- Job: to back a removable panel in the side wall of a lab cabinet. The panel lies on it, flush with the wall, and is held by M3 screws from outside.
- Datum: the wall's front lower corner; y runs back, z up, in mm.
- Wall: painted steel sheet, 1.52 thick. Its opening has corners at (70, 39), (350, 39), (350, 309), (175, 309) and (70, 200), rounded to 16. The panel is equally thick, with a gap of 0.4 all round.
- Screws in the panel: (83, 52), (83, 187), (188, 297), (330, 297), (330, 52).
- A hand with a tool must pass: at least 200 wide and 100 high.
- Inside the wall, a ledge ends at z = 27.5 and a fan begins at y = 404.
- Loads: a hand leaning on the panel.
- The left and right walls each need one: 120 a year.

The panel needs a seat behind the wall, so I make a flat ring that follows the opening. It is laser cut from the same 1.52 mm steel as the wall, spot welded behind it and coated with it.

The ring reaches 10 mm outside the opening's nominal line, which gives the welds their lap and stays 1.5 mm above the ledge. Inward it reaches 28 mm. That puts every screw on the ring, with 15 mm or more from its centre to the inner edge, and leaves a way through 224 wide and 121 high below the slope.

1.5 mm is thin for an M3 thread, so the five holes are 4.2 mm, for self-clinching nuts. The ring has no bends or countersinks. The same blank therefore fits both walls: it is turned over, and the nuts are pressed in from the face that ends up inside.

The part in build123d (millimetres):

```python
"""Side frame, lying flat: x and y here are the brief's y and z, from the same corner, and z is the thickness."""

import math
from build123d import *

UP = (0, 0, 1)
HANGING = (Align.CENTER, Align.CENTER, Align.MAX)
CUT = Mode.SUBTRACT


def tan(angle):
    return math.tan(math.radians(angle))


CLINCH_HOLE = 4.2  # self-clinching nut M3
SHEET = 1.52
SLOPE = 46
HATCH_R = 16
SIDE_HATCH_Y, SIDE_HATCH_Z, SIDE_HATCH_KNEE = (70, 350), (39, 309), 200
FRAME_OUT, FRAME_IN = 10, 28  # the hatches' backing frames
SIDE_HATCH_SCREWS = [(83, 52), (83, 187), (188, 297), (330, 297), (330, 52)]


def facing(points, way):
    """Places on a face that looks that way."""
    return [Location(Plane(p, z_dir=way)) for p in points]


def on(points, z, way=UP):
    return facing([(x, y, z) for x, y in points], way)


def drill(places, d, depth):
    with Locations(*places):
        Cylinder(d / 2, depth, align=HANGING, mode=CUT)


def side_hatch_outline(grow):
    (front, back), (low, high) = SIDE_HATCH_Y, SIDE_HATCH_Z
    with BuildSketch() as outline:
        Polygon((front, low), (back, low), (back, high), (front + (high - SIDE_HATCH_KNEE) / tan(SLOPE), high), (front, SIDE_HATCH_KNEE), align=None)
        offset(amount=grow, kind=Kind.INTERSECTION)
        fillet(outline.vertices(), max(HATCH_R + grow, 5))
    return outline.sketch


with BuildPart() as frame:
    extrude(side_hatch_outline(FRAME_OUT), amount=SHEET)
    extrude(side_hatch_outline(-FRAME_IN), amount=SHEET, mode=CUT)
    drill(on(SIDE_HATCH_SCREWS, SHEET), CLINCH_HOLE, SHEET)

result = frame.part
```
